- Encloses a greased worm drive that turns a robot's left leg. One a year.
- Datum: the wheel's upright axis, at mid-height; x runs along the worm, y towards it.
- Two flat plates close the drive at z = ±14. The upper one carries a bearing whose 21 mm flange hangs down to z = 13.
- Wheel: 32 mm over its teeth, 8 mm thick, with an 18 mm hub up to z = 12.5.
- Worm: axis at y = 22, 16 mm over its thread.
- Metal bearing blocks carry the worm: x = 15 to 23 on both sides, y = 9 to 35, full height.
- A nut and washers, up to 9 mm across, sit on the worm's axis outside one block; with the shaft's end they take x = -23 to -31.2.
- The motor's adapter stands against the other block: from x = 23 outward, y = 9.5 to 34.5, nearly full height.
- M3 bolts pass through both plates at (19, -17), (0, -24) and (-29.5, ±13.5).
- Room: x = -36 to 26, y = -31 to 38.
- It goes on from above, after wheel and worm are in place. Indoors, dry.

The drive is complete before this piece arrives, so I make it a hood, open below, with a 2 mm roof. The lower plate shuts it. The wheel's pocket is 35 mm wide, which leaves 1.5 mm round the teeth for grease, and runs 2 mm further back. The worm's pocket clears its thread by 1.5 mm in front and is open at both ends, because the bearing blocks close it there with 0.2 mm of play.

A 23 mm hole in the roof lets the wheel's hub and the bearing's flange through. The body is 28 mm high and fills the gap between the plates. Plain 3.4 mm holes would leave a web of 2.8 mm to the pocket, but the four bolts would then clamp on bare plastic, which creeps, and they would slacken. So the holes are 5.2 mm, and each takes an aluminium sleeve, 5 mm outside, 3.4 mm inside and 28 mm long, which carries the bolt's load from plate to plate. That leaves 1.9 mm to the pocket and 1.2 mm to the outside. The open end of the print is rubbed down until it is no taller than the sleeves, which drop in from above before the upper plate goes on.

It is a single piece with no gear load on it, so I print it in PETG. Lying on its roof, it has its pockets upward and needs no support.

The part in build123d (millimetres):

```python
"""Yaw housing left."""

import math
from functools import cache
from typing import NamedTuple
from build123d import *

LEAD_IN = 0.3
PITCH = {2: 0.4, 2.5: 0.45, 3: 0.5, 4: 0.7, 5: 0.8, 16: 1}  # M16 is a fine thread
SLEEVE_D, SLEEVE_PLAY = 5, 0.2  # aluminium sleeves carry the bolts' load past the print, which would creep
MODULE = 1
MOTOR_PLATE_Z = 25.5
MOTOR_PLATE_T = 8
MOUNT_Y, MOUNT_PIN_Y, MOUNT_Z = 13.5, 4.5, MOTOR_PLATE_Z + MOTOR_PLATE_T / 2
WORM_D = 14
WORM_WHEEL_TEETH = 30
WORM_V = (WORM_D + MODULE * WORM_WHEEL_TEETH) / 2
YAW_IN = 14
BLOCK_IN = 15
BLOCK_T = 8
BLOCK_W = 26
BLOCK_OUT = BLOCK_IN + BLOCK_T
YAW_BOLTS = [(19, -17), (0, -24)]
Z = Vector(0, 0, 1)
UP = (Align.CENTER, Align.CENTER, Align.MIN)
SUB = Mode.SUBTRACT
BOTH = (-1, 1)


def frame(at=(0, 0, 0), z=Z, x=None):
    return Location(Plane(at, x_dir=x, z_dir=z))


def polar(r, degrees):
    return (r * math.cos(math.radians(degrees)), r * math.sin(math.radians(degrees)))


def turned_by(points, degrees):
    c, s = polar(1, degrees)
    return [(x * c - y * s, x * s + y * c) for x, y in points]


def level(points, z):
    return [(x, y, z) for x, y in points]


def outline(points):
    """A polygon; a third number rounds that corner."""
    with BuildSketch() as shape:
        Polygon(*(p[:2] for p in points), align=None)
        for x, y, r in (p for p in points if len(p) > 2):
            fillet(shape.vertices().sort_by_distance((x, y, 0))[0], r)
    return shape.sketch


def discs(points, d):
    with BuildSketch() as shape, Locations(*points):
        Circle(d / 2)
    return shape.sketch


def link(a, da, b, db):
    """Two discs and the band between them."""
    way = math.degrees(math.atan2(b[1] - a[1], b[0] - a[0]))
    off = math.degrees(math.acos((da - db) / 2 / math.dist(a, b)))
    rim = lambda p, d, side: tuple(u + v for u, v in zip(p, polar(d / 2, way + side * off)))
    with BuildSketch() as shape:
        Polygon(rim(a, da, -1), rim(b, db, -1), rim(b, db, 1), rim(a, da, 1), align=None)
        add([discs([a], da), discs([b], db)])
    return shape.sketch


def pad(sketch, start, end, plane=Plane.XY, mode=Mode.ADD):
    """Extrudes a sketch between two heights over a plane."""
    extrude(plane.offset(start) * sketch, end - start, dir=plane.z_dir, mode=mode)


def block(x, y, z, mode=Mode.ADD):
    with Locations((min(x), min(y), min(z))):
        Box(*(abs(b - a) for a, b in (x, y, z)), align=Align.MIN, mode=mode)


class Holes(NamedTuple):
    """kind: cut (with the outline, or printed), drill, tap, ream, match (reamed with its mates), seat (bored, with a shoulder) or flat (a counterbore)."""

    kind: str
    d: float
    at: list
    depth: float
    along: Vector = -Z
    blind: bool = False

    @property
    def core(self):
        return round(self.d - PITCH[self.d], 2) if self.kind == "tap" else round(self.d - 0.2, 1) if self.kind in ("ream", "match") else self.d

    @property
    def drilled(self):
        return self.depth + self.blind * (3 * PITCH[self.d] if self.kind == "tap" else 1 if self.kind in ("ream", "match") else 0)


def drill(*table):
    for h in table:
        with Locations(*(frame(p, h.along) for p in h.at)):
            Cylinder(h.d / 2, h.depth, align=UP, mode=SUB)
            if h.kind in ("ream", "seat") and h.d > 4:
                Cone(h.d / 2 + LEAD_IN, h.d / 2, LEAD_IN, align=UP, mode=SUB)
            if h.blind:
                Cylinder(h.core / 2, h.drilled, align=UP, mode=SUB)
                with Locations((0, 0, h.drilled)):
                    Cone(h.core / 2, 0, 0.3 * h.core, align=UP, mode=SUB)


MOUNT, MOUNT_PINS = ([(s * y, MOUNT_Z) for s in BOTH] for y in (MOUNT_Y, MOUNT_PIN_Y))
YAW_ARM_BOLTS = turned_by(MOUNT, 90)
YAW_REAR = [(24, -21, 4), (4, -29, 6), (-8, -29, 6), (-34, -18, 4), (-34, 17.5, 4)]
YAW_FRONT = WORM_V + 14


@cache
def make_yaw_housing():
    """The hood upside down, with its roof at the bottom; the mirror at the end turns it upright."""
    side, face, roof = BLOCK_IN - 0.2, WORM_V - BLOCK_W / 2 - 0.2, 2 - YAW_IN
    with BuildPart() as part:
        pad(outline([*YAW_REAR, (-BLOCK_OUT - 0.3, 17), (-BLOCK_OUT - 0.3, face), (-side, face), (-side, YAW_FRONT, 4), (side, YAW_FRONT, 4), (side, face), (24, face)]), -YAW_IN, YAW_IN)
        pad(link((0, 0), 35, (0, -2), 35), roof, YAW_IN, mode=SUB)  # room for the wheel and its grease
        block((-BLOCK_IN, BLOCK_IN), (face, WORM_V + 9.5), (roof, YAW_IN), SUB)
        drill(Holes("cut", SLEEVE_D + SLEEVE_PLAY, level(YAW_BOLTS + YAW_ARM_BOLTS, YAW_IN), 2 * YAW_IN), Holes("cut", 23, [(0, 0, 0)], YAW_IN))
    return part.part


with BuildPart() as part:
    add(make_yaw_housing())
    mirror(about=Plane.XY, mode=Mode.REPLACE)

result = part.part
```
